The air valves and the spindle's plug coupling of a robot need a carrier on the side of its forearm. People will grab it when they climb about the cell; reckon with 500 N at its outer edge.

Datum: midway between two M8 threads in the forearm's pad, on the pad's face. The threads are at 45 mm above and below. "Out" means away from the pad.

The fittings mount on an upright plane square to the pad, 27 mm nearer the wrist than the threads, and face the wrist. Their M6 screws come from behind.
- Two valve blocks, 0.62 kg each, 52 wide and 84 high: screws 85 out, at heights 62 and −2, and −73 and −137.
- Coupling, 0.7 kg: screws 60 and 110 out, at height 150.
- Two leads, 12 and 7 mm thick, pass through the plane to the coupling at 85 out, height 138.

Oily dust, no direct jets. 400 a year.

One sheet with one bend does the whole job: a foot on the forearm and a wing square to it. I cut it by laser from 4 mm S235 and bend it with a 4 mm inside radius. A welded bracket would add a jig and warp the mounting plane.

The wing stands 147 mm out and is 330 high. It backs both valve blocks fully and takes the coupling's screws; the coupling itself stands over the upper edge. A pull of 500 N at its edge puts 74 N m on the bend. Over 330 × 4 mm that is about 84 MPa on average, a good third of the yield, and more near the two screws. The fittings weigh under 2 kg together and hardly count beside it.

The foot is 50 wide, enough for the two 9 mm holes, with the M8 heads clear of the bend. The valves and coupling have 6.6 mm holes, as their threads are in their own bodies. Both leads share one 24 mm hole behind the coupling. Its bare rim of cut steel would chafe through the spindle's lead, so the hole takes a split rubber grommet with bores of 12 and 7 mm. This is closed round the leads and pressed in from behind, and is flush in front, where the coupling sits. The hole leaves room for 2 mm of rubber outside each lead and 1 mm between them. The wing's free edges are deburred on both sides, since hands will hold them, and the panel is zinc-plated. The sheet's four outer corners are rounded to 10 mm in the laser's outline, as deburring alone would leave them as points on an arm that swings; no hole or fitting is near enough to mind.

The part in CadQuery (millimetres):

```python
"""Air panel. The brief's datum lies at (-245, -115, 0); out is -y, the wrist lies toward -x, and heights run along z."""

import cadquery as cq

CLEAR = {6: 6.6, 8: 9}

A3_MOTOR_Y = -115
PANEL_X, PANEL_PAD_Y, PANEL_SCREWS = -272, A3_MOTOR_Y, [(-245, -45), (-245, 45)]
PANEL_T, PANEL_BEND, PANEL_CORNER, PANEL_FOOT_X, PANEL_WING_Y, PANEL_Z = 4, 4, 10, -222, -262, (-150, 180)
VALVES, VALVE_SCREW, COUPLING_AT = [(-200, 30), (-200, -105)], 32, (-200, 150)
PANEL_HOLES = [(y, z + side * VALVE_SCREW) for y, z in VALVES for side in (1, -1)]
COUPLING_SCREWS = [(COUPLING_AT[0] + dy, COUPLING_AT[1]) for dy in (25, -25)]
PANEL_PORT, PANEL_PORT_D = (-200, 138), 24  # the port takes a split rubber grommet round both leads


def make_air_panel():
    inner_x, inner_y = PANEL_X + PANEL_T, PANEL_PAD_Y - PANEL_T
    middle = sum(PANEL_Z) / 2
    panel = (
        cq.Workplane("XY", origin=(0, 0, PANEL_Z[0]))
        .polyline([(PANEL_FOOT_X, PANEL_PAD_Y), (PANEL_X, PANEL_PAD_Y), (PANEL_X, PANEL_WING_Y),
                   (inner_x, PANEL_WING_Y), (inner_x, inner_y), (PANEL_FOOT_X, inner_y)])
        .close()
        .extrude(PANEL_Z[1] - PANEL_Z[0])
    )
    for corner, radius in (((PANEL_X, PANEL_PAD_Y), PANEL_BEND + PANEL_T), ((inner_x, inner_y), PANEL_BEND)):
        panel = panel.edges("|Z").edges(cq.selectors.NearestToPointSelector((*corner, middle))).fillet(radius)
    panel = panel.edges("(>X and |Y) or (<Y and |X)").fillet(PANEL_CORNER)  # the sheet's four outer corners

    foot = cq.Workplane("XZ", origin=(0, PANEL_PAD_Y, 0))
    wing = cq.Workplane("YZ", origin=(PANEL_X, 0, 0))
    return (
        panel
        .cut(foot.pushPoints(PANEL_SCREWS).circle(CLEAR[8] / 2).extrude(PANEL_T))
        .cut(wing.pushPoints(PANEL_HOLES + COUPLING_SCREWS).circle(CLEAR[6] / 2).extrude(PANEL_T))
        .cut(wing.pushPoints([PANEL_PORT]).circle(PANEL_PORT_D / 2).extrude(PANEL_T))
    )


result = make_air_panel()
```
